We need an open housing for two circuit boards in the base of a service robot, 200 a year. A technician must reach every plug and fuse from behind while the robot stands.

It mounts on the rear faces of two upright 20 mm slotted profiles, 300 mm apart between centres. Take the point midway between them as datum, seen from behind.

The power board is 160 × 100 mm, its middle 75 mm to the right. The computer is 140 × 90 mm, its middle 85 mm to the left. Both have M3 holes 5 mm in from their corners, and their backs stand 8 mm from the profiles' faces. The computer gives off 15 W. A 40 mm fan with M3 screws on a 32 mm square has to move air across both boards.

Available room: 380 mm wide, 135 mm high and 65 mm deep. The place is dry and out of sight.

Access from behind decides the form: a shallow tray standing upright, with its open side to the technician. It is laser-cut and bent from 1.5 mm steel DC01, then zinc-plated. Steel is cheap, and its weight does no harm this low in a robot.

The back is 330 × 116 mm, which holds both boards side by side with 10 mm between them. The left and right walls are 50 mm deep, because the fan sits on one of them. The upper and lower rims are only 16 mm deep, so hands and plugs get in. The walls stop short of the corners, so the tray bends without welding.

The fan's 36 mm opening is on the computer's side. Seven 28 × 5 mm slots in the opposite wall let air out; their 940 mm² nearly match the fan opening's 1,020. But much of the air escapes through the open side before it reaches the power board, so that board's temperature must be measured at full load with the robot's covers on. Pressed-in standoffs, 8 mm long including the sheet, carry the boards with 6.5 mm free behind them, and four 4.5 mm holes, 66 mm apart in height, meet the profiles' slots.

CAD program (FreeCAD, mm):

```python
"""Control box. Seen from behind: its back lies on z = 0, y is up."""

import FreeCAD as App
import Part
from FreeCAD import Vector

CLEAR = {3: 3.4, 4: 4.5, 5: 5.5, 6: 6.6}
STANDOFF_HOLE = 4.2
POST_X = 150
BOX_W = 330
BOX_H = 116
BOX_SIDE = 50
BOX_RIM = 16
BOX_T = 1.5
BASE_BOARD_X, BASE_BOARD = -75, (160, 100)  # this x and the computer's are as seen from the front
COMPUTER_X, COMPUTER = 85, (140, 90)
FAN_OUT, FAN_HOLES = 28, 32  # 40 mm fan
SIDES = (-1, 1)


def both(*points):
    """Each point and its twin on the other side of x = 0."""
    return [(side * p[0], *p[1:]) for p in points for side in SIDES]


def four(x, y):
    return both((x, -y), (x, y))


def shifted(points, dx, dy):
    return [(x + dx, y + dy) for x, y in points]


def corners(size, edge=5):
    """The four screw holes of a board."""
    return four(size[0] / 2 - edge, size[1] / 2 - edge)


BOX_SCREWS = four(POST_X, 33)  # in the control box, seen from behind, as are the next two
BASE_BOARD_SCREWS, COMPUTER_SCREWS = shifted(corners(BASE_BOARD), -BASE_BOARD_X, 0), shifted(corners(COMPUTER), -COMPUTER_X, 0)
FAN_SCREWS = four(FAN_HOLES / 2, FAN_HOLES / 2)


def drill(plane, points, d, depth):
    """Holes into the face that the plane lies on."""
    down = plane.Rotation.multVec(Vector(0, 0, -1))
    return [Part.makeCylinder(d / 2, depth, plane.multVec(Vector(x, y, 0)), down) for x, y in points]


def rounded(across, along, bottom, top, radius):
    """A block along y, its two long bottom edges rounded."""
    block = Part.makeBox(across, along, top - bottom, Vector(-across / 2, -along / 2, bottom))
    edges = [e for e in block.Edges
             if abs(e.CenterOfMass.z - bottom) < 1e-6 and abs(e.CenterOfMass.x) > 1]
    return block.makeFillet(radius, edges)


def folded(across, along, wall, t):
    """A sheet with two walls, bent at an inside radius of t."""
    return rounded(across, along, 0, wall, 2 * t).cut(rounded(across - 2 * t, along, t, wall, t))


def slot(x, y, z, length, width):
    """The outline of an upright slot, square to x."""
    r = width / 2
    h = length / 2 - r
    a, b = Vector(x, y - r, z - h), Vector(x, y + r, z - h)
    c, d = Vector(x, y + r, z + h), Vector(x, y - r, z + h)
    return Part.Face(Part.Wire([
        Part.Arc(a, Vector(x, y, z - h - r), b).toShape(),
        Part.LineSegment(b, c).toShape(),
        Part.Arc(c, Vector(x, y, z + h + r), d).toShape(),
        Part.LineSegment(d, a).toShape(),
    ]))


FAN_WALL = App.Placement(
    Vector(-BOX_W / 2, 0, FAN_OUT),
    App.Rotation(Vector(0, 1, 0), Vector(0, 0, -1), Vector(-1, 0, 0), "ZXY"),
)

t = BOX_T
sides = folded(BOX_W, BOX_H - 4 * t - 2, BOX_SIDE, t)
rims = folded(BOX_H, BOX_W - 4 * t - 2, BOX_RIM, t).rotated(Vector(0, 0, 0), Vector(0, 0, 1), 90)
box = sides.fuse(rims).removeSplitter()

back = App.Placement(Vector(0, 0, t), App.Rotation())
holes = drill(back, BOX_SCREWS, CLEAR[4], t)
holes += drill(back, BASE_BOARD_SCREWS + COMPUTER_SCREWS, STANDOFF_HOLE, t)
holes += drill(FAN_WALL, [(0, 0)], 36, t)
holes += drill(FAN_WALL, FAN_SCREWS, CLEAR[3], t)
for i in range(7):  # air outlet
    holes.append(slot(BOX_W / 2, 14 * (i - 3), FAN_OUT, 28, 5).extrude(Vector(-t, 0, 0)))

result = box.cut(holes).removeSplitter()
Part.show(result)
```
